The encoder cover of a small servo motor meets the rear bracket in a flat seam that must keep dust out. The motor's rating, IP40, asks less: that nothing of 1 mm or more gets in.

- The seam follows the body's outline: a 40 mm square whose corners are cut back to 12.5 mm from the centre lines, with 5.3 mm radii in the cuts.
- The seal's room lies inside that outline. It runs from 0.85 mm in, where the cover's lip stands, to 2.1 mm in, where a spigot of the bracket rises.
- Once the cover is down, the room is 1.6 mm high, between the bracket's face and a step in the cover. The step reaches 2.0 mm in.
- Where the encoder's lead leaves, the cover has a slot about 10 mm wide, down to the seam. A silicone grommet fills it, and carries on the lip and the step.
- The seal is dropped over the spigot by hand before the cover goes on with two small screws.
- It may reach 100 °C for years, and the cover must come off for service.

Two small screws can't press a hard gasket flat along a seam this long, so the seal must be soft and narrow. I mould it in silicone, which keeps its spring at 100 °C.

It is a closed ring with the seam's own shape, so it stays in place on the spigot without glue. The section is 0.85 mm wide and 2 mm high. Pressed to 1.6 mm it is squeezed by 20%, and by 11 to 29% at the limits of the parts. Under the grommet, which gives as well, the two share the 0.4 mm, so the seal is squeezed less there.

Rubber changes its shape but not its volume, so the section needs somewhere to go. It fills 0.85 x 2 = 1.7 mm² of a room of 1.25 x 1.6 = 2.0 mm². It lies from 1.15 to 2.0 mm in, fully under the step, with 0.3 mm free outside and 0.1 mm inside. The mould parts at half height, which keeps flash off both sealing faces.

The model, in build123d:

```python
"""Cover seal."""

from build123d import *

SQUARE = 40
HALF = SQUARE / 2
FLUTE_SIDE = 12.5
FLUTE_R = 3
COVER_FLUTE_R = 5.3
LOBE_R = 2
SEAL_INSET, SEAL_W, SEAL_H = 1.15, 0.85, 2  # squeezed by 20%, and by 11 to 29% at the limits


def fluted(inset=0.0, flute_r=FLUTE_R):
    """The body's section, a square with a flute at each corner, set in all round."""
    half, side = HALF - inset, FLUTE_SIDE - inset
    with BuildSketch() as section:
        Rectangle(2 * half, 2 * half)
        with GridLocations(2 * (side + HALF), 2 * (side + HALF), 2, 2):
            RectangleRounded(SQUARE, SQUARE, min(flute_r + inset, half - side - max(LOBE_R - inset, 0.4) - 0.1), mode=Mode.SUBTRACT)
        fillet([v for v in section.vertices() if max(abs(v.X), abs(v.Y)) > half - 0.01], max(LOBE_R - inset, 0.4))
    return section.sketch


with BuildPart() as part:
    with BuildSketch():
        add(fluted(SEAL_INSET, COVER_FLUTE_R))
        add(fluted(SEAL_INSET + SEAL_W, COVER_FLUTE_R), mode=Mode.SUBTRACT)
    extrude(amount=SEAL_H)

result = part.part
```
